On a powered leg brace, a padded thigh cuff hangs on an arm behind the leg's link. This part spaces the arm from the link. Origin: screw axis on the link's rear face.

- Link: an M8 thread at the origin. The flat face reaches 17.5 mm toward the patient and 9.7 mm away.
- Two 5.2 mm locating holes, 8 deep, lie 11 mm toward the patient and 10 mm either side along the link.
- Arm: 22 mm wide, 19 thick, its near face 63 mm from the link. It must slide toward or away from the patient without turning; one M8 screw clamps everything.
- A cover leaves 33.7 mm along the link.
- Cuff force: 265 N fore and aft, up to 131 mm inboard of the screw.
- Worn indoors, near clothing.
- 120 a year.

The cuff's force acts far to one side and tries to tip the part about the link's outer edge, 9.7 mm from the screw. The M8 screw must hold 265 N × 140.7 / 9.7 = 3.8 kN, so a solid block with a full flat foot suits better than a tube.

It is sawn from 28.6 × 31.75 mm 6061 bar, then faced, slotted, chamfered and drilled. The longer side lies along the link and fits the cover's gap with 1 mm to spare at each end.

The top has a slot 22.1 mm wide and 5 mm deep. Its two lips guide the arm and stop it turning, while 14 mm of the arm stands proud for the clamp to press on. Two 5 mm dowels pressed into the foot keep the block square on the link, which a single screw can't do.

The sawn block's sharp corners would catch on clothing, so its outside edges, the lips' included, are broken by 0.5 mm. The foot's flat still reaches 10.6 mm from the screw, past the link's outer edge, so the chamfer adds nothing to the screw's load.

The model, in FreeCAD:

```python
"""Thigh cuff post. About its screw, z away from the link; the arm slides along x between the lips."""

import FreeCAD as App
import Part
from FreeCAD import Vector

INCH = 25.4
Z = Vector(0, 0, 1)
CLEARANCE = {3: 3.4, 4: 4.5, 5: 5.5, 6: 6.6, 8: 9}
DOWEL_FIT = 0.02  # a dowel is pressed into a hole reamed so much under
BAR_T = 19
BAR_LOW = 16
BAR_MID = BAR_LOW + BAR_T / 2
LINK_HALF = 32
LINK_LOW = 8
CUFFS = {"thigh": dict(post=245, way=1, r=81, h=100, drop=5, centre=-93, screw=100, rows=(0, 36)),  # way 1: the post stands behind; the second row raises the cuff on a short thigh
         "shank": dict(post=100, way=-1, r=66, h=80, drop=0, centre=-88, screw=85, rows=(0,))}
CUFF_PAD = 5
CUFF_WALL = 3
CUFF_BOSS = 6
POST, POST_LIP, POST_DOWEL, POST_DOWELS = (1.125 * INCH, 1.25 * INCH), 5, 5, (10, 14.5)  # two dowels hold the post square on the link, two lips the arm on the post
CUFF_ARM_W = 22
POST_EDGE = 0.5  # chamfer of the outside edges, which would catch on clothing


def both(half, middle=0):
    return middle - half, middle + half


def bore(shape, points, out, d, depth):
    return shape.cut([Part.makeCylinder(d / 2, depth, p, out * -1) for p in points])


def cleared(shape, points, out, m, depth):
    return bore(shape, points, out, CLEARANCE[m], depth)


def tight(d):
    return round(d - DOWEL_FIT, 2)


def block(xs, ys, zs):
    return Part.makeBox(xs[1] - xs[0], ys[1] - ys[0], zs[1] - zs[0], Vector(xs[0], ys[0], zs[0]))


def cuff_standoff(limb):
    """From the link's middle to the cuff arm."""
    return CUFFS[limb]["r"] + CUFF_PAD + CUFF_WALL + CUFF_BOSS


def post_length(limb):
    return cuff_standoff(limb) - LINK_HALF


POST_DOWEL_SPOTS = [Vector(POST_DOWELS[1] - BAR_MID, y, 0) for y in both(POST_DOWELS[0])]
limb = "thigh"

length, across = post_length(limb), (LINK_LOW - BAR_MID, LINK_LOW - BAR_MID + POST[0])
post = block(across, both(POST[1] / 2), (0, length + POST_LIP))
post = post.cut(block(across, both(CUFF_ARM_W / 2 + 0.05), (length, length + POST_LIP)))


def is_slot_corner(edge):
    """Between the slot's floor and the lips."""
    return abs(edge.CenterOfMass.z - length) < 0.01 and edge.BoundBox.XLength > 1


post = post.makeChamfer(POST_EDGE, [e for e in post.Edges if not is_slot_corner(e)])
post = cleared(post, [Vector(0, 0, length)], Z, 8, length)
post = bore(post, POST_DOWEL_SPOTS, Z * -1, tight(POST_DOWEL), 10)

result = post
Part.show(result)
```
